- Hangs under a robot's turntable and ends an overrun by striking a buffer at either end of the slewing range.
- Datum: the turntable's underside and the slew axis.
- Four M16 screws come down through the turntable at radius 342, at 16 and 48 mm to each side of the part's middle. They reach 27 mm below the underside.
- Buffer axes: radius 340, 109 mm down. Their 50 mm end faces stand 25 mm from the part's middle line at first contact.
- Load: 780 J in 31 mm of stroke, or about 50 kN at the peak if the force rises evenly, from either side.
- Room: outside a bearing ring of radius 320, inside a cover whose flats are 378 from the axis and whose two seam straps reach in to 373, their screws' ends to 372, and above a base plate 164 mm down.
- 20 a year.

The blow lands 109 mm below the screws, so the part is a tee: a wide head for the screws and a stem for the buffers. It is flame-cut from 40 mm S355 plate; then its top is faced and tapped.

The stem is 50 mm wide, as the buffers' faces require. The whole tee is 144 mm long, which leaves 20 mm over the base plate. Radii of 20 mm lead it into the head. Just below them the lever is 44 mm: 50,000 x 44 / (40 x 50² / 6) = 132 MPa, well under the steel's yield.

The head is 124 mm wide and 45 mm high. Tilting about its edge, it loads the outermost screw with about 29 kN, which an M16 bears. The threads are 30 mm deep and blind. The plate's faces lie 322 and 362 mm from the axis, so it passes the bearing ring by 2 mm. The head's corners sweep a radius of 367 mm and pass the cover's straps by over 5 mm.

The part in build123d (millimetres):

```python
"""Slew dog. A tee that is screwed under the turntable; stock is what the flame leaves on its top to be faced.
The slew axis is x = y = 0, and z = 0 is the turntable's top, so its underside lies at z = -30."""

from build123d import *

SINK = {5: (10, 5.5), 6: (11, 6.5), 8: (15, 9), 10: (18, 11), 12: (20, 13), 16: (26, 17)}
PITCH = {4: 0.7, 5: 0.8, 6: 1, 8: 1.25, 10: 1.5, 12: 1.75, 16: 2, 20: 2.5, 24: 3}
UP = Rot(0, 0, 0)
BELOW = (Align.CENTER, Align.CENTER, Align.MAX)


def seats(facing, xs, ys, zs):
    """A grid of places where screws sit or holes start."""
    return [Pos(x, y, z) * facing for x in xs for y in ys for z in zs]


def row(first, pitch, count):
    return [first + pitch * k for k in range(count)]


DOG_R, DOG_T, DOG_W, DOG_L, DOG_HEAD_W, DOG_HEAD_H = 342, 40, 50, 144, 124, 45  # hangs on the -x side, outside the bearing ring
TURNTABLE_T = 30
DOG_SCREWS = seats(UP, [-DOG_R], row(-48, 32, 4), [-SINK[16][1]])


def holes(places, d, depth, skip=0):
    """Drills into the open part: from each place, against its z, after skipping some way."""
    with Locations(*[place * Pos(0, 0, -skip) for place in places]):
        Cylinder(d / 2, depth, align=BELOW, mode=Mode.SUBTRACT)


def blind_taps(places, size, depth, skip=0):
    """Threads of that depth, with their core holes drilled three pitches further."""
    holes(places, size, depth, skip)
    holes(places, size - PITCH[size], depth + 3 * PITCH[size], skip)


def outline(points, plane=Plane.XY, radii=None):
    """A polygon on a plane; radii rounds the corners that it numbers."""
    area = sum(a[0] * b[1] - b[0] * a[1] for a, b in zip(points, [*points[1:], points[0]]))
    with BuildSketch(plane) as sketch:
        Polygon(*(points if area > 0 else points[::-1]), align=None)
        for corner, radius in (radii or {}).items():
            fillet(sketch.vertices().sort_by_distance((*points[corner], 0))[0], radius)
    return sketch.sketch


stock = 0

top, head = -TURNTABLE_T, -TURNTABLE_T - DOG_HEAD_H
half = [(DOG_HEAD_W / 2, top + stock), (DOG_HEAD_W / 2, head), (DOG_W / 2, head), (DOG_W / 2, top - DOG_L)]
with BuildPart() as dog:
    extrude(outline(half + [(-y, z) for y, z in half[::-1]], Plane.YZ.offset(-DOG_R), {2: 20, 5: 20}), DOG_T / 2, both=True)
    blind_taps(DOG_SCREWS, 16, 30, TURNTABLE_T - SINK[16][1])

result = dog.part
```
